- This part shields one end of a 400 V motor winding from the rotor bell turning round it and from wires pushed through its drain holes.
- Datum: the stator insulation's end face, 65 mm across; heights run toward the bell's closed end.
- Winding head: 61.6 mm across, 12 mm high.
- Insulation collar inside the head: 31.8 mm across at its end, 13 mm high.
- Bell: bore 66.6 mm across up to a height of 14 mm. Its end has a round well, 44.2 mm across at 16.3 mm and 43.6 mm at its floor, 19.3 mm high.
- Six drain holes, 2.7 mm across, open through that floor on a 35 mm circle. Condensate must reach them when the bell hangs down; a 1 mm wire must not reach the winding.
- The bell can shift 0.3 mm toward the stator.
- No outside load; class B (130 °C).
- 50,000 a year.

Between the winding head and the turning bell there are 2.5 mm on the radius. A 1 mm wall, 65 mm across at its mouth, leaves 0.7 mm to the winding there and 0.8 mm to the bell.

The drain holes point straight at the cover's end, so that end is closed from the collar outward. A baffle ring, 42.8 mm across at its foot and 5 mm high, stands in the bell's well outside the holes. Its gap to the well's wall is 0.63 to 0.77 mm: a 1 mm wire stops there, while water can pass. The ring's tip stays 1.3 mm off the floor, or 1 mm when the bell shifts.

The 32 mm centre hole leaves about 0.1 mm round the insulation's collar for adhesive.

PBT-GF30 V0 insulates, is flame-retardant and suits class B. The cover is injection-moulded; the cup tapers by 0.75° and the baffle by about 1°, so the mould needs no slides.

The model, in CadQuery:

```python
"""Rear cover. A cup with a baffle ring that stands in the bell's drain well."""

from math import radians, tan
import cadquery as cq

SKIN = 1
SPOOL_R = 16
COVER_R = 32.5
HEAD_H = 12
LABYRINTH = 0.8  # gap between the rotor and what stands still
WELL_R = 22
BAFFLE_H = 5


def revolved(*corners):
    """Half section revolved about z: corners are (r, z)."""
    return cq.Workplane("XZ").polyline(corners).close().revolve(360, (0, 0, 0), (0, 1, 0))


def cover_r(z):
    return COVER_R - z * tan(radians(0.75))


def cup():
    """A cover over a winding head, with its mouth on z = 0."""
    top = HEAD_H + SKIN
    rim = cq.selectors.RadiusNthSelector(-1)
    body = revolved((COVER_R, 0), (cover_r(top), top), (SPOOL_R, top), (SPOOL_R, HEAD_H),
                    (cover_r(HEAD_H) - SKIN, HEAD_H), (COVER_R - SKIN, 0))
    body = body.faces(">Z").edges(rim).fillet(0.9)
    return body.faces("|Z").faces(">Z[-2]").edges(rim).fillet(0.5)


top, r = HEAD_H + SKIN, WELL_R - LABYRINTH + 0.2
baffle = revolved((r, top), (r - 0.1, top + BAFFLE_H), (r - SKIN, top + BAFFLE_H), (r - SKIN - 0.1, top))

result = cup().union(baffle)
```
